To hold canvases taller than its lid, an easel has a mast that slides behind the lid's panel in a track 21 mm wide and 10.5 mm deep. Distances are from the mast's top: a block 20 mm wide and 11 mm deep at its root is fixed flush there on the front with a 3 x 25 mm wood screw from behind, and an M4 clamp screw pulls from behind at 318 mm with about 300 N, into a flanged insert 8 mm long (thread 8 mm, flange 10 x 1.2 mm). Pushed right in, the mast has 343 mm before it meets the lid's lower rail; drawn right out, a 15 N push at the block acts 207 mm above the lid's edge, with 120 mm of mast still held. Yearly need: 20,000.

Drawn out, the mast is a cantilever: 15 N x 207 mm = 3.1 N m. A beech strip 20 x 10 mm with 1.5 mm chamfers sees about 10 MPa, roughly a tenth of beech's bending strength. It has 0.5 mm of play a side in the track, and its 340 mm length stops 3 mm short of the lower rail.

The insert goes in from the front, so the clamp screw pulls it against its flange and not out of the wood. The flange sits in a recess 10.5 mm across and 1.5 mm deep. Left proud, its 1.2 mm would jam in the 0.5 mm gap to the panel. The 6.5 mm hole leaves 6.75 mm of wood on either side.

At the top, 5.5 mm from the end, a 3.2 mm hole countersunk from behind takes the block's screw, whose head then lies flush. The strip is moulded, routed and drilled.

The model, in CadQuery:

```python
"""Mast. Its front lies on z = 0 and its top end at x = 0."""

import cadquery as cq

INSERT_HOLE = (6.5, 7.3)
MAST_W, MAST_T, MAST_EDGE, MAST_TOP = 20, 10, 1.5, 420
HEAD_ROOT = 11
MAST_L = 340
MAST_SCREW_Y = 102
FLANGE_SEAT_D, FLANGE_SEAT = 10.5, 1.5  # for the mast's insert
MAST_INSERT_X = MAST_TOP - MAST_SCREW_Y  # from the mast's top
SCREW_HOLE, SCREW_SINK = 3.2, 6  # for the mast head's screw

mast = (
    cq.Workplane("XY")
    .box(MAST_L, MAST_W, MAST_T, centered=(False, True, False))
    .edges("|X")
    .chamfer(MAST_EDGE)
    .faces("<Z")
    .workplane(origin=(MAST_INSERT_X, 0, 0))
    .cboreHole(INSERT_HOLE[0], FLANGE_SEAT_D, FLANGE_SEAT)
    .faces(">Z")
    .workplane(origin=(HEAD_ROOT / 2, 0, MAST_T))
    .cskHole(SCREW_HOLE, SCREW_SINK, 90)
)

result = mast
```
